We need a guard that travels with the mower's cutter and keeps feet and stones from the blades, yet lets standing grass in from the front.

Datum: the blades' underside on the cutter's axis, z up, 90° forward. Three blades, 18 mm wide and 2.5 g each, sweep 90 mm radius at 26 m/s. Their disc reaches 72 mm radius, and its top z = 8 out there. A 41 mm hub, fitted before the guard, fills the middle. Motor screw heads reach 24 mm radius under the cup.

You fix to the cup's floor at z = 29: three pilots for 3.5 mm screws, 34.5 mm radius, at 90, 210 and 330°. You also clamp the flange of a rubber bellows there, with 7.2 mm holes at the screws, to 1.5 mm; its bead runs at 39.3 mm radius and must stay tight all round. At the highest cut the housing leaves 101 mm radius, and a roof at z = 14 outside 76 mm.

Wet clippings, hosing. 20,000 a year.

The guard is a dish over the disc with a rim round the blades. The rim goes down to z = -4, so a foot or root meets it before the blades, and its inner face clears the tips by more than 5 mm.

From 40 to 140° the rim is a comb: eleven slots, 11 mm wide, open from below to z = 1, just above the blades. Grass up to that height enters upright; taller grass leans under the slots' tops and must spring up behind them, to be proved by mowing. A loose blade, 18 mm wide, can't pass flat. Such a blade carries 0.5 × 0.0025 × 26² = 0.8 J, to be proved by test, as is access for toes.

The flat part lies 2 mm over the disc at z = 10. A cone then rises to the cup. The 52 mm hole passes the hub and clears the motor's screws.

The screws stand 60 mm apart, and the rubber's bead must stay squeezed between them, so I use stiff, glass-filled PP, 2.5 mm thick. Collars at the screws land on the cup and set the 1.5 mm. It moulds in two halves without slides.

CAD program (CadQuery, mm):

```python
"""Blade guard."""

import cadquery as cq

CUP_FLOOR = 29
GUARD_SCREW_R = 34.5
GUARD_DROP = 4
BELLOWS_FLANGE = 1.5
CLEAR = {4.2: 4.6, 4: 4.5, 3.5: 3.9, 2.9: 3.2}

GUARD_TOP = CUP_FLOOR - BELLOWS_FLANGE
GUARD_ROUND = 1.5  # in the inside corners of the dish


def guard_form():
    return (
        cq.Workplane("XZ")
        .polyline([(0, -GUARD_DROP), (98.3, -GUARD_DROP), (98, 1.5), (92, 12.5), (61, 12.5), (48, GUARD_TOP), (0, GUARD_TOP)])
        .close()
        .revolve(360, (0, 0), (0, 1))
        .edges(cq.selectors.RadiusNthSelector(1))  # radius 61
        .fillet(GUARD_ROUND)
    )


top = GUARD_TOP
hollow = (
    cq.Workplane("XZ")
    .polyline([(0, -GUARD_DROP), (95.8, -GUARD_DROP), (95.5, 1), (90.5, 10), (60, 10), (47, top - 2.5), (26, top - 2.5), (26, top), (0, top)])
    .close()
    .revolve(360, (0, 0), (0, 1))
    .edges(cq.selectors.RadiusNthSelector(1) + cq.selectors.RadiusNthSelector(3))  # radii 47 and 90.5
    .fillet(GUARD_ROUND)
)

# in front it is a comb, which bends the grass less
comb = (
    cq.Workplane("XY", origin=(0, 0, -GUARD_DROP))
    .polarArray(97, 40, 100, 11)
    .rect(8, 11)
    .extrude(GUARD_DROP + 1, taper=5)
)

# collars that land on the cup and set the bellows' squeeze
collars = (
    cq.Workplane("XY", origin=(0, 0, top))
    .polarArray(GUARD_SCREW_R, 90, 360, 3)
    .circle(6.6 / 2)
    .extrude(CUP_FLOOR - top, taper=8)
)
bores = (
    cq.Workplane("XY", origin=(0, 0, top - 2.5))
    .polarArray(GUARD_SCREW_R, 90, 360, 3)
    .circle(CLEAR[3.5] / 2)
    .extrude(CUP_FLOOR - top + 2.5)
)

guard = guard_form().cut(hollow).cut(comb).union(collars).cut(bores)

result = guard
```
